Here is the rotor shaft for the robot's elbow motor: 300 a year, up to 4200 rpm, 0.24 N m at peak, reversing all day.

Zero is the motor's mounting face, positive toward the gear. Two 5 × 13 × 4 mm ball bearings sit at −3 to +1 and −26.2 to −22.2. Their inner rings are 7.6 mm across at the edge, and the outer rings begin at 8.1. The rear one is pushed forward by a spring washer.

The magnet rotor has a 12 mm bore and fills −19 to −7; the stator round it has a 21 mm bore. It goes on from the rear.

In front, a loose 6 mm spacer leans on the bearing. Then comes the gear's input hub, 5 mm bore, from +7 to +17.6, with two set screws at +9, 90° apart, and a washer on its far end to pull it tight. Behind, a magnetic encoder's hub, 5 mm D-bore with its flat 2 mm from the axis, fills −32.5 to −28.5.

All the seats share one axis and the rotor arrives from behind, so this is a stepped shaft, turned and then ground on its seats. I use 303 stainless, which cuts cleanly and is hardly magnetic, as the encoder prefers.

The rotor's seat is 11.96 mm, leaving 0.04 mm for adhesive. It ends at a 14 mm collar, which sets the rotor's front face at −7. Either side of that, the shaft drops to 7 mm. Those shoulders touch only the bearings' inner rings.

The bearing journals are 4.98 mm, and the same size runs out to both ends. At peak torque that gives 16 × 0.24 / (π × 0.00498³), about 10 MPa in the full round, and somewhat more at the flat.

The nose ends at +16.6, 1 mm inside the gear hub. So an M2 screw in its end, in a thread 6 mm deep, pulls the washer against the hub and not against the shaft. A flat 2 mm from the axis starts at +7 for one set screw, while the other bears on the round beside it, and a like flat on the tail drives the encoder's hub.

The model, in build123d:

```python
"""Elbow motor shaft."""

import functools
from build123d import *

PITCH = {2: 0.4, 2.5: 0.45, 3: 0.5, 4: 0.7, 5: 0.8, 12: 1}
BREAK = 0.3
BOND = 0.04
SLIP = 0.02
SMALL_MOTOR = dict(outer=32, gap=21, bore=12, stack=12, overhang=3, slots=12)
MOTOR_L = 24.5
MOTOR_WALL = -3
STACK_TOP = -7
MOTOR_CAP_IN = -23
MOTOR_CAP_OUT = -28
BEARING_BORE = 5
WASHER_H = 0.8
JOURNAL, REAR_SHOULDER = BEARING_BORE - SLIP, MOTOR_CAP_IN + WASHER_H
AXLE_L, AXLE_FLAT, AXLE_FLAT_FROM, AXLE_THREAD, ENCODER_TAIL = 16.6, 2, 7, 6, 4.5
BRAKE_L = 14
BRAKE_HUB_L = 6.5
PULLEY_FOOT = 3
PULLEY_L = 9
BRACKET_TOP = 13.5
SHAFTS = {"Elbow": (AXLE_L, AXLE_FLAT_FROM, ENCODER_TAIL), "Stroke": (PULLEY_FOOT + PULLEY_L, PULLEY_FOOT, BRAKE_L + ENCODER_TAIL),
          "Roll": (BRACKET_TOP + BRAKE_HUB_L, PULLEY_FOOT, ENCODER_TAIL)}
DOWN = (Align.CENTER, Align.CENTER, Align.MAX)
CENTRE = [(0, 0)]


def on(z, spots):
    """Places on a face that looks up."""
    return [Pos(x, y, z) for x, y in spots]


def bored(places, d, depth, lead_in=0):
    with Locations(*places):
        Cylinder(d / 2, depth, align=DOWN, mode=Mode.SUBTRACT)
        if lead_in:
            Cone(d / 2, d / 2 + lead_in, lead_in, align=DOWN, mode=Mode.SUBTRACT)


def tapped(places, m, depth, through=False):
    """A thread at its major diameter; a blind one is drilled three pitches further."""
    bored(places, m, depth)
    if not through:
        bored(places, m - PITCH[m], depth + 3 * PITCH[m])


def half_section(*corners, broken=BREAK):
    """The half section of a turned piece from (diameter, z) corners, its outside corners chamfered."""
    points = [Vector(d / 2, z) for d, z in corners]
    triples = list(zip(points[-1:] + points, points, points[1:] + points[:1]))
    sense = sum(a.cross(b).Z for a, b, _ in triples)
    outside = [b for a, b, c in triples if b.X > 0 and (b - a).cross(c - b).Z * sense > 0 and min((b - a).length, (c - b).length) > 2 * broken]
    with BuildSketch(Plane.XZ) as section:
        Polygon(*(points if sense > 0 else points[::-1]), align=None)
        if broken:
            chamfer([v for v in section.vertices() if any((Vector(v) - b).length < 0.001 for b in outside)], broken)
    return section.sketch


def motor_shaft(nose, flat_from, tail, end_screw=False):
    seat, low, end = SMALL_MOTOR["bore"] - BOND, STACK_TOP - SMALL_MOTOR["stack"] - 1, MOTOR_CAP_OUT - tail
    with BuildPart() as shaft:
        revolve(half_section((0, end), (JOURNAL, end), (JOURNAL, REAR_SHOULDER), (7, REAR_SHOULDER), (7, low), (seat, low), (seat, STACK_TOP),
                             (14, STACK_TOP), (14, STACK_TOP + 2), (7, STACK_TOP + 2), (7, MOTOR_WALL), (JOURNAL, MOTOR_WALL),
                             (JOURNAL, nose), (0, nose)), Axis.Z)
        with Locations((AXLE_FLAT, 0, flat_from), (AXLE_FLAT, 0, MOTOR_CAP_OUT - MOTOR_L)):  # a flat for the hubs on each end
            Box(2, 2 * JOURNAL, MOTOR_L, align=(Align.MIN, Align.CENTER, Align.MIN), mode=Mode.SUBTRACT)
        if end_screw:
            tapped(on(nose, CENTRE), 2, AXLE_THREAD)
    return shaft.part


@functools.cache
def make_elbow_motor_shaft():
    return motor_shaft(*SHAFTS["Elbow"], end_screw=True)


result = make_elbow_motor_shaft()
```
